- Gives a toy robot's shoe rollers their grip on smooth floors. Four rollers per toy, so 800,000 a year.
- It sits on the roller's hard plastic hub: a hexagon 4.8 mm across flats and 2.6 mm long, ending at a toothed ring 7.4 mm across.
- The roller's axis is 4.5 mm above the floor. The toothed ring must never touch the floor.
- The window in the sole is 5 mm wide and leaves 4.95 mm behind the axis and 5.25 mm ahead of it. When the shoe moves back, the axle floats up to 0.65 mm forward and the roller locks.
- When the roller locks, the tyre must pass up to 2 N of push from floor to hub without slipping. The toy weighs up to 4 N.
- It must stay on without glue and leave no marks on the floor.

Grip calls for a soft material and the quantity for a moulded one, so the tyre is TPU, pressed on by hand or by a simple fixture.

The axle height sets the diameter at 9 mm. The toothed ring then runs 0.8 mm above the floor, and the window keeps 0.45 mm of room behind. Ahead it is tighter: with the axle fully forward, 5.25 - 0.65 - 4.5 = 0.1 mm is left, so a larger tyre would soon rub there.

Locked, the tyre carries 2 N x 4.5 mm = 9 N mm. A hexagon bore takes that by its shape, where a round one would rely on friction alone. It is 4.72 mm across flats, 0.08 under the hub, which holds the tyre on sideways. The tyre is about 1.7 mm thick over the hexagon's corners.

A width of 2.4 mm ends 0.2 mm short of the hub's end, so the tyre doesn't rub on the sole. Both outer edges are rounded by 0.4 mm.

The model, in OpenSCAD:

```openscad
// Tyre.

$fn = 96;

ROLLER_D = 9;
ROLLER_HUB = 4.8;
TYRE_W = 2.4;
EDGE_R = 0.4;
eps = 0.01;

module hexagon(across_flats) {
    circle(r = across_flats / sqrt(3), $fn = 6);
}

module tyre() {
    difference() {
        rotate_extrude()
            hull() {
                square([ROLLER_D / 2 - EDGE_R, TYRE_W]);
                for (y = [EDGE_R, TYRE_W - EDGE_R])
                    translate([ROLLER_D / 2 - EDGE_R, y])
                        circle(r = EDGE_R);
            }
        translate([0, 0, -eps])
            linear_extrude(height = TYRE_W + 2 * eps)
                hexagon(ROLLER_HUB - 0.08);
    }
}

tyre();
```
